This shell holds the works of a shower diverter in a 20.5 mm bore. Heights are from the bore's floor.

- Rubber base seal: 17.8 mm, at 0.45 to 1.85; it should grip the shell.
- Fixed disc: 17 mm, at 2.3 to 4.8, with two opposite ears 3 mm wide reaching 9.9 mm from the axis. They must key the shell.
- Turning disc: 17 mm, up to 7.6.
- Stem: collar 11 mm across from 11.5 to 16, bearing upward; a lug on it, 2.8 mm wide, reaches 8.3 mm out. Above, the stem is 8 mm with O-rings at 19.5 and 24 that seal in an 8.2 mm bore.
- A threaded ring with a 12 mm hole presses down at 20.

Water at 5 bar enters from one side, 8 mm up, square to the ears. It may not leak past. The lug turns half a turn, from one ear to the other; its stops take 2 N m. 40,000 a year.

The stem rubs in it under water, so the shell is moulded in acetal, which needs no grease to slide and keeps its size when wet.

It is a cup, open at the floor, with a 17.5 mm bore for the discs. Slots of 3.25 mm take the ears. Two opposite windows, 9 mm wide, let water in above the discs, so the shell works either way round. Between disc and stem collar each gives 9 x 3.9 = 35 mm².

Two blocks under the roof stop the lug. At 2 N m and a lever of 7.4 mm each in its turn takes 270 N, about 37 MPa on the contact face; this should be tested.

Outside, the top steps down to 18 mm for a 17.5 x 1.5 O-ring, which the threaded ring closes in. A nose of 11.5 mm passes through that ring and carries the upper stem seal. A flat 0.5 mm deep on the rim keeps the gate's stub clear of the bore.

The part in CadQuery (millimetres):

```python
"""Cartridge shell."""

import math
import cadquery as cq

DRAFT = 0.6
LEAD, LEAD_WIDTH = 0.5, 0.3  # 30 degree lead-in for an O-ring
GATE_FLAT = 0.5  # room for a gate's vestige on a rim that fits or turns
BARREL_D = 26
CHAMBER_D = 20.5
EAR_WIDTH = 3
FIXED_TOP = 4.8
COLLAR_Z = 11.5
ROOF_Z = 16
GLAND_Z = 17.9
SHELL_TOP = 20
BLADE = 2.8
WINDOW_TOP = 13.5
SHELL_BORE = 17.5
STEM_D = 8
STEM_RINGS = (19.5, 24)
RING_BORE = 12


def taper(length, draft=DRAFT):
    """What a drafted face leans in over a length."""
    return abs(length) * math.tan(math.radians(draft))


rim_r = (CHAMBER_D - 0.2) / 2
collar_r = (CHAMBER_D - 2.5) / 2
neck_r = (RING_BORE - 0.5) / 2
neck_top = STEM_RINGS[-1] + 2
bore_r = SHELL_BORE / 2
stem_r = (STEM_D + 0.2) / 2

shell = (
    cq.Workplane("XZ")
    .polyline([
        (bore_r, 0),
        (rim_r - taper(GLAND_Z), 0),
        (rim_r, GLAND_Z),
        (collar_r, GLAND_Z),
        (collar_r, SHELL_TOP),
        (neck_r, SHELL_TOP),
        (neck_r - taper(neck_top - SHELL_TOP), neck_top),
        (stem_r, neck_top),
        (stem_r, ROOF_Z + LEAD),
        (stem_r + LEAD_WIDTH, ROOF_Z),
        (bore_r - taper(ROOF_Z), ROOF_Z),
    ])
    .close()
    .revolve(360, (0, 0), (0, 1))
)

# stops for the stem's lug
stops = (
    cq.Workplane("XY", origin=(0, BLADE / 2 + 1.2, ROOF_Z))
    .workplane(invert=True)
    .pushPoints([(-7.9, 0), (7.9, 0)])
    .rect(2.8, 2.4)
    .extrude(ROOF_Z - COLLAR_Z - 0.2, taper=DRAFT)
)
shell = shell.union(stops)

# two inlet windows, so that it works either way round
windows = cq.Workplane("XY").rect(9, BARREL_D).extrude(WINDOW_TOP, taper=DRAFT)
ear_slots = (
    cq.Workplane("XY")
    .rect(BARREL_D, EAR_WIDTH + 0.25)
    .extrude(FIXED_TOP + 0.5, taper=DRAFT)
)
shell = shell.cut(windows).cut(ear_slots)

# A flat on a round rim, which keeps the gate's vestige inside its circle
gate_flat = (
    cq.Workplane("XY")
    .box(CHAMBER_D, 2, SHELL_TOP, centered=(True, False, False))
    .translate((0, rim_r - GATE_FLAT, 0))
)

result = shell.cut(gate_flat)
```
